- Joins a gearhead below to a prosthetic coupling above, encloses the motor, and must let twist torque be read from its own strain. 3 a year.
- Datum: gear face z = 0, twist axis x = y = 0, +x toward the toes.
- Gear: 53 mm square flange, spigot 43 × 2.5 mm, four M5 on radius 31 at 45°. A grease seal is needed at this face.
- Motor flange: 43 mm diameter, from z = 9.3 to 16.5, four M3 on radius 18.5 at 45°.
- Motor: 30 mm diameter to z = 84.5; encoder 32 mm to z = 95.5, its lead leaving sideways.
- A set screw at z = 6.5 is reached from −y.
- Above: top plate and coupling, four M6 on a 36 mm square, two 3 mm dowels at x = ±22. Top face at most at z = 120.
- Bracket arms under the top plate end at x = ±27.
- Loads: 150 N m bending about y and 1,200 N; 29 N m twist, with at most 1° of wind-up.

The part must be stiff in bending yet strain readably in twist. I mill it from 7075-T6 billet: both ends are bored while it is solid, then windows are cut from four sides.

The lower block is 26 mm high and the top flange 9 mm. Between them stand four blades, 5 mm thick and 61 mm long, in pairs fore and aft. The bending moment pulls on a pair with 150 / 0.041 = 3.7 kN over about 120 mm², or 31 MPa. In twist the blades bend across their 5 mm. With the thin fork in each side I estimate 2,350 N m/rad, so 29 N m gives 0.7°.

The 96 mm height just covers the encoder. A notch 27 × 6 mm in each side lets its lead out. The windows run out past the corners, so the M5 heads sit on the lower block, and slots in the flange let a driver down to them. An O-ring groove 1.15 mm deep squeezes a 1.5 mm cord against the gear.

CAD program (FreeCAD, mm):

```python
"""Spring housing. Frame, torsion spring and torque transducer in one: four blades fore and aft, and a fork in each side."""

import math
import FreeCAD as App
import Part
from FreeCAD import Vector

PITCH = {2.5: 0.45, 3: 0.5, 4: 0.7, 5: 0.8, 6: 1.0, 8: 1.25}
CLEAR = {2.5: 2.9, 3: 3.4, 4: 4.5, 5: 5.5, 6: 6.6}
SMALL_LEAD_IN = 0.3
TAP_RUN_OUT = 3  # pitches of core hole below a blind thread
SQUARE = 53
HOUSING_H = 96
BLOCK_H, FLANGE_T = 26, 9
POST_HALF = 11  # the posts' side faces, and the forks' outer faces
BLADE = 2.5  # stem, crossbar and legs of a fork
CROSSBAR_Z = 58.5
WINDOW_R, ROOT_R = 2.5, 1.5  # the cutter's corners
POST_WINDOW, POST_WINDOW_R = 12, 3.5  # parts each post into two spring blades
NOTCH_W, NOTCH_H = 27, 6
MOTOR_ROOM, MOTOR_ROOM_Z, MOTOR_THROAT = 34, 25, 31
SEAT_D, SEAT_H = 43, 16.5  # takes the gearhead's spigot and the motor flange
SEAL_BORE = 46
SEAL_GROOVE_W = 2
SEAL_GROOVE_H = 1.15
DRIVER_WAY = 5  # lets a hexagon driver down to each gear screw
PLUG_Z = 6.5
ADAPTER_SQUARE = 36  # four-hole prosthetic adapter: M6 on a 36 mm square
TOP_DOWEL_X = 22
TOP_DOWEL_D = 3
TOP_DOWEL_DEPTH = 5.5
FLANGE_SCREW_R, FLANGE_TAP = 18.5, 6
GEAR_BOLT_R = 31
PRESS = 0.02  # dowels sit in holes that are reamed this much under size
X, Y, Z = Vector(1, 0, 0), Vector(0, 1, 0), Vector(0, 0, 1)


def polar(radius, angles):
    return [(radius * math.cos(math.radians(a)), radius * math.sin(math.radians(a))) for a in angles]


def corners(x, y):
    return [(i * x / 2, j * y / 2) for i, j in ((1, 1), (-1, 1), (-1, -1), (1, -1))]


def rounded(box, axis, radius):
    """Round the four edges of a box that run along the axis."""
    edges = [e for e in box.Edges if e.tangentAt(e.FirstParameter).cross(axis).Length < 1e-6]
    return box.makeFillet(radius, edges)


def side_window(left, right, bottom, top):
    corner = Vector(left, -POST_HALF - SQUARE / 2, bottom)
    return rounded(Part.makeBox(right - left, SQUARE / 2, top - bottom, corner), Y, WINDOW_R)


DIAGONALS = (45, 135, 225, 315)
GEAR_BOLTS = polar(GEAR_BOLT_R, DIAGONALS)
ADAPTER_BOLTS = corners(ADAPTER_SQUARE, ADAPTER_SQUARE)
FLANGE_SCREWS = polar(FLANGE_SCREW_R, DIAGONALS)
TOP_DOWELS = [(TOP_DOWEL_X, 0), (-TOP_DOWEL_X, 0)]
WINDOW_TOP = HOUSING_H - FLANGE_T
OUTER_WINDOW = (POST_HALF, SQUARE / 2 + 8, BLOCK_H, WINDOW_TOP)
UPPER_WINDOW = (BLADE / 2, SQUARE / 2 + 8, CROSSBAR_Z + BLADE, WINDOW_TOP)
LOWER_WINDOW = (BLADE - POST_HALF, POST_HALF - BLADE, BLOCK_H, CROSSBAR_Z)

window = side_window(*OUTER_WINDOW).fuse(side_window(*UPPER_WINDOW)).removeSplitter().Solids[0]
floor = [
    e
    for e in window.Edges
    if abs(e.CenterOfMass.y + POST_HALF) < 1e-4
    and min(abs(e.CenterOfMass.z - BLOCK_H), abs(e.CenterOfMass.z - WINDOW_TOP)) < 1e-4
]
window = window.makeFillet(ROOT_R, floor)
recess = [window, window.mirror(Vector(), X), side_window(*LOWER_WINDOW)]
recess += [s.mirror(Vector(), Y) for s in recess]

housing = Part.makeBox(SQUARE, SQUARE, HOUSING_H, Vector(-SQUARE / 2, -SQUARE / 2, 0))
housing = housing.cut(Part.makeCylinder(MOTOR_ROOM / 2, HOUSING_H, Vector(0, 0, MOTOR_ROOM_Z)))
for d, h in ((MOTOR_THROAT, BLOCK_H), (SEAT_D, SEAT_H)):
    housing = housing.cut(Part.makeCylinder(d / 2, h))
housing = housing.cut(Part.makeCone(SEAT_D / 2 + SMALL_LEAD_IN, SEAT_D / 2, SMALL_LEAD_IN))
groove = Part.makeCylinder(SEAL_BORE / 2 + SEAL_GROOVE_W, SEAL_GROOVE_H)
groove = groove.cut(Part.makeCylinder(SEAL_BORE / 2, SEAL_GROOVE_H))
housing = housing.cut(groove)
for s in recess:
    housing = housing.cut(s)
post_window = Part.makeBox(2 * SQUARE, POST_WINDOW, WINDOW_TOP - BLOCK_H, Vector(-SQUARE, -POST_WINDOW / 2, BLOCK_H))
housing = housing.cut(rounded(post_window, X, POST_WINDOW_R))
housing = housing.cut(
    Part.makeBox(NOTCH_W, SQUARE, NOTCH_H, Vector(-NOTCH_W / 2, -SQUARE / 2, HOUSING_H - NOTCH_H))
)
# Holes for the pyramid's screws, each with the driver's way beside it
for inner, outer in zip(ADAPTER_BOLTS, GEAR_BOLTS):
    start, end = Vector(*inner, WINDOW_TOP), Vector(*outer, WINDOW_TOP)
    along = (end - start).normalize() * (DRIVER_WAY / 2)
    across = Z.cross(along)
    sides = Part.makePolygon([end + across, start + across, start - across, end - across])
    tip = Part.Arc(end - across, end + along, end + across).toShape()
    way = Part.Face(Part.Wire(sides.Edges + [tip])).extrude(Vector(0, 0, FLANGE_T))
    housing = housing.cut(Part.makeCylinder(CLEAR[6] / 2, FLANGE_T, start))
    housing = housing.cut(way)
for x, y in TOP_DOWELS:
    housing = housing.cut(
        Part.makeCylinder((TOP_DOWEL_D - PRESS) / 2, TOP_DOWEL_DEPTH + 1, Vector(x, y, HOUSING_H), -Z)
    )
for x, y in GEAR_BOLTS:
    housing = housing.cut(Part.makeCylinder(CLEAR[5] / 2, BLOCK_H, Vector(x, y, 0)))
for x, y in FLANGE_SCREWS:
    base = Vector(x, y, SEAT_H)
    housing = housing.cut(Part.makeCylinder(3 / 2, FLANGE_TAP, base))
    housing = housing.cut(Part.makeCylinder((3 - PITCH[3]) / 2, FLANGE_TAP + TAP_RUN_OUT * PITCH[3], base))
# M4: the way to the wave generator's set screw
housing = housing.cut(Part.makeCylinder(4 / 2, SQUARE, Vector(0, 0, PLUG_Z), -Y))

result = housing.removeSplitter()
Part.show(result)
```
